A robot's gripper has a small geared drive that moves two racks in opposite directions. This part turns the drive's output into jaw movement. Heights are from the housing's front face, outward positive.

- Output bearing: inner ring with 20 mm bore, from -9.5 to -1.5; it must be clamped axially.
- Reducer carrier: a 27 mm shoulder behind the bearing's inner ring at -9.5, face at -7 inside the ring, central boss 8 mm across up to -4.5 with an M5 thread, and four 3 mm pins on a 14 mm circle up to -3.
- Fixed plate from 0 to 4, with a 22 mm hole.
- Racks: module 0.8, 20 degrees, between 12 and 18, pitch lines 8 mm either side of the axis.
- Fingers pass at 18.5.
- Each rack pushes with up to 50 N and travels 40 mm, many times a day.
- 200 a year.

Two racks at 50 N ask 2 x 50 x 0.008 = 0.8 N m. That is little, but the teeth rub all day, so I choose C45, turned, hobbed and induction-hardened.

Pitch lines at 8 mm and module 0.8 fix 20 teeth. They are 17.6 mm over the tips, so the pinion goes through the plate's 22 mm hole. The neck below is 13.6 mm: the hob runs out over it, and the rack tips, 14.4 mm apart, clear it.

A 23 mm collar ends 0.3 below the plate and bears on the bearing ring. The journal stops 0.2 short of the carrier, so a central M5 clamps the ring and not the two parts on each other. At 3 kN, friction on the ring holds 3,000 x 0.15 x 0.0107 = 4.8 N m, six times the load. The pin holes can therefore be a slip fit, 3.02 mm. The screw's head sinks into the pinion, which leaves 2.25 mm of wall under the teeth.

CAD program (build123d, mm):

```python
"""Pinion shaft."""

import math
from build123d import *

CLEAR = {2: 2.4, 2.5: 2.9, 3: 3.4, 4: 4.5, 5: 5.5, 6: 6.6, 8: 9}
COUNTERBORE = {2: 4.2, 2.5: 4.8, 3: 6.2, 4: 7.5, 5: 9.5, 6: 11, 8: 14}
LEAD_IN = 0.3
ROLLER_BORE = 20
ROLLER_Z = -1.5
CARRIER_FACE = -7
CARRIER_BOSS = (8, -4.5)
DRIVE_PIN_D = 3
DRIVE_PIN_CIRCLE = 14
DRIVE_PIN_Z = -3
JOURNAL_END = CARRIER_FACE + 0.2  # the journal stays off the carrier's hub, so that the screw clamps the inner ring at all their tolerances
SLIP = 0.01
MODULE, TEETH, BACKLASH, PINION_Z, PINION_NECK = 0.8, 20, 0.08, (12.5, 18), 13.6
PITCH_R = MODULE * TEETH / 2


def circle_of(diameter, count, start=0, z=0):
    return [Rot(0, 0, start + 360 * k / count) * Pos(diameter / 2, 0, z) for k in range(count)]


def polygon(points):
    return Face(Wire.make_polygon([Vector(*p) for p in points]))


def turn(profile, mode=Mode.ADD):
    """Revolves (diameter, z) corners about z."""
    revolve(Plane.XZ * polygon([(d / 2, z) for d, z in profile]), Axis.Z, mode=mode)


def drill(places, d, depth, blind=False, sunk=0, bore=None):
    """Holes down each place's -z: plain, with the drill's point, countersunk to a diameter, or counterbored (diameter, depth)."""
    mouth = [(sunk / 2, 0), (d / 2, (d - sunk) / 2)] if sunk else [(bore[0] / 2, 0), (bore[0] / 2, -bore[1]), (d / 2, -bore[1])] if bore else [(d / 2, 0)]
    cutter = Solid.revolve(Plane.XZ * polygon([(0, 0), *mouth, (d / 2, -depth), (0, -depth - 0.18 * d * blind)]), 360, Axis.Z)
    with Locations(*places):
        add(cutter, mode=Mode.SUBTRACT)


def ream(places, d, depth):
    """Blind holes for dowels; the drill goes 1 further."""
    drill(places, round(d) - 0.2, depth + 1, blind=True)
    drill(places, d, depth)


def free(d):
    """The reamed hole that slips onto it."""
    return round(d + 2 * SLIP, 2)


def flipped(places):
    return [place * Rot(180, 0, 0) for place in places]


DRIVE_PINS = circle_of(DRIVE_PIN_CIRCLE, 4, 45, CARRIER_FACE)
C = 2 * LEAD_IN  # what a lead-in chamfer takes off a diameter
BOSS_ROOM = (CARRIER_BOSS[0] + 0.5, CARRIER_BOSS[1] + 0.5)
JOURNAL = [(ROLLER_BORE - SLIP, ROLLER_Z), (ROLLER_BORE - SLIP, JOURNAL_END + LEAD_IN), (ROLLER_BORE - C, JOURNAL_END), (BOSS_ROOM[0], JOURNAL_END), BOSS_ROOM, (CLEAR[5], BOSS_ROOM[1])]
PINION_SEAT, PINION_COLLAR = 6, (23, -0.3)
PINION_BLANK = [(CLEAR[5], PINION_SEAT), (COUNTERBORE[5], PINION_SEAT), (COUNTERBORE[5], PINION_Z[1]), (2 * (PITCH_R + MODULE), PINION_Z[1]), (2 * (PITCH_R + MODULE), PINION_Z[0]),
                (PINION_NECK, PINION_Z[0]), (PINION_NECK, PINION_COLLAR[1]), PINION_COLLAR, (PINION_COLLAR[0], ROLLER_Z), *JOURNAL]


def drive_pin_holes(d):
    """For the four pins of the reducer's carrier."""
    ream(flipped(DRIVE_PINS), d, DRIVE_PIN_Z + 0.5 - CARRIER_FACE)


def tooth_gap():
    """One gap of the involute pinion, between the teeth on +x and the next."""
    base, root, tip = PITCH_R * math.cos(math.radians(20)), PITCH_R - 1.25 * MODULE, PITCH_R + MODULE + 0.1
    involute = lambda r: math.tan(math.acos(base / r)) - math.acos(base / r)
    half = lambda r: (math.pi * MODULE / 2 - BACKLASH) / (2 * PITCH_R) + involute(PITCH_R) - involute(r)
    at = lambda r, a: Vector(r * math.cos(a), r * math.sin(a))
    radii, step = [base + (tip - base) * (k / 5) ** 1.5 for k in range(6)], 2 * math.pi / TEETH
    one, other = [at(r, half(r)) for r in radii], [at(r, step - half(r)) for r in radii]
    floor = [at(root, half(base)), at(root, step - half(base))]
    return Face(Wire([Edge.make_spline(one), Edge.make_line(one[-1], other[-1]), Edge.make_spline(other), Edge.make_line(other[0], floor[1]), Edge.make_line(*floor), Edge.make_line(floor[0], one[0])]))


with BuildPart() as shaft:
    turn(PINION_BLANK)
    drive_pin_holes(free(DRIVE_PIN_D))
    with BuildSketch(Plane.XY.offset(PINION_Z[0])):
        with PolarLocations(0, TEETH):
            add(tooth_gap())
    extrude(amount=PINION_Z[1] - PINION_Z[0], dir=(0, 0, 1), mode=Mode.SUBTRACT)

result = shaft.part
```
